Where the cable enters a pool robot it needs a sleeve that guides it and takes its pull. People haul the full robot up by this cable: 190 N.

Take the cable's axis, with z = 0 at the underside of a boss in the shell and z upward to the outside. The boss is 19 mm across and has a 13.2 mm hole. The deck lies on top with a 13 mm hole, and the stack ends at z 11. The cable is 9 mm thick.

Below, a rigid stop is clamped on the cable. Its nose is 14.5 mm across and 3.2 long, with a groove of 13.5 mm behind it. The groove is 1.15 mm wide at its bottom; behind it the stop widens to 14.5 mm again, and its clamping plates begin 6 mm from the tip. The stop must stay in the sleeve when the cable is slack, and push on it when it is pulled. All goes in from below, without tools. Sun and chlorinated water. We build 20,000 robots a year, with one cable each.

The sleeve has to squeeze through a hole smaller than its own barb, and then hold, so it is moulded in TPU. For the sun and the pool water it must be a UV-stabilised polyether grade; polyester grades break down in water.

A 13 mm neck fills the hole. Above the stack, a barb 14 mm across snaps out over the deck, with a cone that leads it in. Below, a flange 19 mm across and 3 thick lies under the boss. The pull goes from the stop's nose through this flange into the shell. The nose is only 0.65 mm a side wider than the hole, so the flange works mainly in shear: 190 / (π × 13.2 × 3) = 1.5 MPa, which TPU bears. The barb only carries the sleeve's own weight and the push of a slack cable.

Under the flange a cup takes the stop's nose. Its lip is 13.7 mm wide inside, so the 14.5 mm nose snaps past it and the lip lies in the groove. The bore is 9.3 mm, so the cable slides through during assembly. The sleeve must be snapped in first: its barb has to close by 0.5 mm a side to pass the deck, and with the cable in the bore it can close by only about 0.15 mm.

The model, in build123d:

```python
"""Cable sleeve. It snaps through shell and deck from below, and slides on the cable. The cable's stop snaps into its cup, and a pull goes by its flange into the shell."""

from math import acos, sin, tan
from build123d import *

WALL = 3
CABLE_D = 9
SLEEVE_D = 13
SLEEVE_NECK = 11
STOP_D = 14.5
STOP_NECK = 3.2


def facing(edges, plane):
    """The face inside edges drawn on XY, laid on the plane and looking the same way."""
    face = Face(Wire(edges))
    return plane * (face if face.normal_at().Z > 0 else Face(Wire([edge.reversed(reconstruct=True) for edge in reversed(edges)])))


def outline(plane, *corners):
    """A closed outline through corners (u, v) or (u, v, radius)."""
    points, runs = [Vector(*c[:2]) for c in corners], []
    for k, p in enumerate(points):
        radius = corners[k][2] if len(corners[k]) > 2 else 0
        a, b = (points[k - 1] - p).normalized(), (points[(k + 1) % len(points)] - p).normalized()
        half = acos(a.dot(b)) / 2
        runs.append([p + a * (radius / tan(half)), p + (a + b).normalized() * (radius / sin(half) - radius), p + b * (radius / tan(half))] if radius else [p])
    edges = []
    for run, after in zip(runs, runs[1:] + runs[:1]):
        edges += [Edge.make_three_point_arc(*run)] if len(run) > 1 else []
        edges += [Edge.make_line(run[-1], after[0])] if (run[-1] - after[0]).length > 1e-6 else []
    return facing(edges, plane)


def section(*corners):
    """Half of a round piece's section: (radius, z)."""
    return outline(Plane.XZ, *corners)


bore, neck, nose, bead, barb = CABLE_D / 2 + 0.15, SLEEVE_D / 2, STOP_D / 2, -WALL - STOP_NECK, SLEEVE_NECK + 0.1
cup = [(nose + 0.05, -WALL), (nose + 0.1, bead), (nose - 0.4, bead - 0.1), (nose - 0.4, bead - 0.9), (nose + 0.4, bead - 2.2), (neck + 2.9, bead - 2.2)]
with BuildPart() as sleeve:
    revolve(section((bore + 0.2, -WALL), *cup, (neck + 3, -WALL), (neck + 3, 0), (neck, 0), (neck - 0.12, barb), (neck + 0.5, barb),
                    (neck + 0.5, barb + 0.7), (bore + 1, barb + 5.9), (bore, barb + 5.9)), Axis.Z)

result = sleeve.part
```
